Two discs orbit side by side in a reducer, half a turn apart, and roll inside a ring of fixed pins. One design should serve for both.

- Pins: 40, of 6 mm diameter, on a radius of 76.5 mm. The disc orbits on a radius of 1.5 mm, and for each turn of the cranks in their carrier it must fall back by one pin pitch.
- Drive: three roller sets, 36 mm outside, on crank eccentrics 42 mm from the disc's centre at 0, 120 and 240 degrees. The rollers run directly on the disc.
- The carrier's posts pass through at 60, 180 and 300 degrees. Each has 10 mm corners, centred 39 mm out on its line and 51 mm out at ±17 degrees.
- A 34 mm shaft turns in the centre.
- Each disc has 11 mm of axial room.
- Torque is 392 N m in work and 1,960 N m for a moment. Play at the flanks must stay within a few thousandths of a millimetre.
- 16,000 a year, running in grease.

Falling back one pitch per crank turn inside 40 pins means 39 lobes, and the flank is the matching cycloid set in by the pin's radius. Rollers and pins both run on the disc's own surface, so it is 16MnCr5, forged, carburised and ground on faces, bores and lobes.

The working flank keeps the true curve. Relief grows to 0.01 mm at the tips, where a pin has little lever, and gives room for grease. The roots are undercut with a 2.7 mm radius, about 0.3 mm below the curve, so the grinding wheel can run out and the pins stay clear.

The lobes stand a quarter pitch, 2.3 degrees, off the crank bores. Turned over, the same disc fits the opposite eccentric.

The post windows leave 2 mm all round, which is the orbit plus 0.5. The 40 mm centre hole clears the shaft by 1.5 mm at full orbit and leaves 4 mm of web to the crank bores. Width is 10.9 mm.

The model, in build123d:

```python
"""Cycloid disc."""

import math
from build123d import *

INPUT_TEETH = 16
SPUR_TEETH = 32
PINS = 40
LOBES = PINS - 1
CRANKS = 3
ECCENTRICITY = 1.5
EDGE = 0.5  # chamfer on machined edges
MODULE = 1.75
CRANK_R = MODULE * (INPUT_TEETH + SPUR_TEETH) / 2
PIN_R = 76.5  # radius of the pin circle
PIN_D = 6
PIN_ZONE_Z = (24, 46)
TIP_RELIEF, RELIEF_FADE = 0.01, 8  # room for grease and warmth, fading as this power of the cosine of the flank's slope
ROOT_R, FLANK_RUN = 2.7, 0.5  # each flank runs out straight into an undercut root, which clears the pins and the grinding wheel
LOBE_PHASE = 90 / LOBES  # a quarter pitch off the crank bores: the second disc is the first turned over
ECCENTRIC_W = (PIN_ZONE_Z[1] - PIN_ZONE_Z[0]) / 2
DISC_W = ECCENTRIC_W - 0.1
DISC_HOLE_D = 40
WINDOW_GAP = ECCENTRICITY + 0.5  # round each post
POST_ANGLE = 180 / CRANKS
POST_CORNER_R = 10
SCREW_R, SCREW_ANGLE = 51, 17  # two screws in each post
DOWEL_R = 39
ECCENTRIC_D = 26
ROLLER_D = 5
ROLLER_PLAY = 0.002  # kept by the class of rollers that is picked for each bore
DISC_BORE_D = ECCENTRIC_D + 2 * ROLLER_D + ROLLER_PLAY


def polar(radius, angle):
    return radius * math.cos(math.radians(angle)), radius * math.sin(math.radians(angle))


def around(radius, count, phase=0):
    return [polar(radius, phase + 360 * k / count) for k in range(count)]


POST_ANGLES = [POST_ANGLE + 360 * k / CRANKS for k in range(CRANKS)]
CRANK_XY = around(CRANK_R, CRANKS)


def section(*corners):
    """Half section for a revolve, from corners (diameter, z) or (diameter, z, chamfer)."""
    points = [Vector(corner[0] / 2, corner[1]) for corner in corners]
    outline = []
    for k, (corner, point) in enumerate(zip(corners, points)):
        beside = (points[k - 1], points[(k + 1) % len(points)])
        outline += [point + (other - point).normalized() * corner[2] for other in beside] if len(corner) > 2 else [point]
    with BuildSketch(Plane.XZ) as sketch:
        with BuildLine():
            Polyline(*outline, close=True)
        make_face()
    return sketch.sketch


def through_hole(d, length, top=EDGE, bottom=EDGE, end_d=None):
    """A hole from z = 0 down through length, with chamfered mouths; end_d tapers it."""
    end_d = end_d or d
    mouth = [(d + 2 * top, 0), (d, -top)] if top else [(d, 0)]
    foot = [(end_d, bottom - length), (end_d + 2 * bottom, -length)] if bottom else [(end_d, -length)]
    with BuildPart() as hole:
        revolve(section((0, 0), *mouth, *foot, (0, -length)), Axis.Z)
    return hole.part


def lobe_point(lobe, stock=0):
    """Point and tangent of the disc's cycloid; whole numbers are roots, halves are tips."""
    t = 2 * math.pi * lobe / LOBES
    a, b = t + math.radians(LOBE_PHASE), PINS * t + math.radians(LOBE_PHASE)
    x, y = PIN_R * math.cos(a) - ECCENTRICITY * math.cos(b), PIN_R * math.sin(a) - ECCENTRICITY * math.sin(b)
    dx, dy = ECCENTRICITY * PINS * math.sin(b) - PIN_R * math.sin(a), PIN_R * math.cos(a) - ECCENTRICITY * PINS * math.cos(b)
    size = math.hypot(dx, dy)
    level = (dy * math.cos(a) - dx * math.sin(a)) / size  # 1 at a tip, least where the flank has most lever
    offset = PIN_D / 2 + TIP_RELIEF * level**RELIEF_FADE - stock
    return (x - offset * dy / size, y + offset * dx / size), (dx / size, dy / size)


LOBE_STEPS = (0.1, 0.13, 0.17, 0.22, 0.28, 0.35, 0.42, 0.5)  # from a flank's steepest place to the tip, closer where it bends most


def flank_foot(root, side):
    """Where the straight run-out of the flank on one side of a root ends."""
    point, tangent = lobe_point(root + side * LOBE_STEPS[0])
    return Vector(point) - Vector(tangent) * side * FLANK_RUN


def disc_outline():
    steps = [*LOBE_STEPS, *(1 - s for s in LOBE_STEPS[-2::-1])]
    with BuildSketch() as sketch:
        with BuildLine():
            for lobe in range(LOBES):
                points, tangents = zip(*[lobe_point(lobe + s) for s in steps])
                RadiusArc(flank_foot(lobe, -1), flank_foot(lobe, 1), ROOT_R)
                Line(flank_foot(lobe, 1), points[0])
                Spline(*points, tangents=tangents)
                Line(points[-1], flank_foot(lobe + 1, -1))
        make_face()
    return sketch.sketch


def post_corners(angle, grow=0):
    """A post, or the window grown round it: the six points, anticlockwise, at which its lines and arcs meet."""
    r = POST_CORNER_R + grow
    nose, screw = Vector(DOWEL_R, 0), Vector(polar(SCREW_R, SCREW_ANGLE))
    out = (screw - nose).normalized().rotate(Axis.Z, 90) * r
    half = [Vector(polar(SCREW_R + r, SCREW_ANGLE)), screw + out, nose + out]
    points = [*half, *(Vector(p.X, -p.Y) for p in half[::-1])]
    return [tuple(p.rotate(Axis.Z, angle))[:2] for p in points]


def post_outlines(grow=0):
    r = POST_CORNER_R + grow
    with BuildSketch() as sketch:
        for angle in POST_ANGLES:
            a, b, c, d, e, f = post_corners(angle, grow)
            with BuildLine():
                RadiusArc(a, b, -r)
                Line(b, c)
                RadiusArc(c, d, -r)
                Line(d, e)
                RadiusArc(e, f, -r)
                RadiusArc(f, a, -(SCREW_R + r))
            make_face()
    return sketch.sketch


outline, windows = disc_outline(), post_outlines(WINDOW_GAP)
crank_bore, centre_hole = through_hole(DISC_BORE_D, DISC_W), through_hole(DISC_HOLE_D, DISC_W)
with BuildPart() as disc:
    extrude(outline, DISC_W / 2, both=True)
    extrude(windows, DISC_W / 2, both=True, mode=Mode.SUBTRACT)
    with Locations((0, 0, DISC_W / 2)):
        add(centre_hole, mode=Mode.SUBTRACT)
        with Locations(*CRANK_XY):
            add(crank_bore, mode=Mode.SUBTRACT)

result = disc.part
```
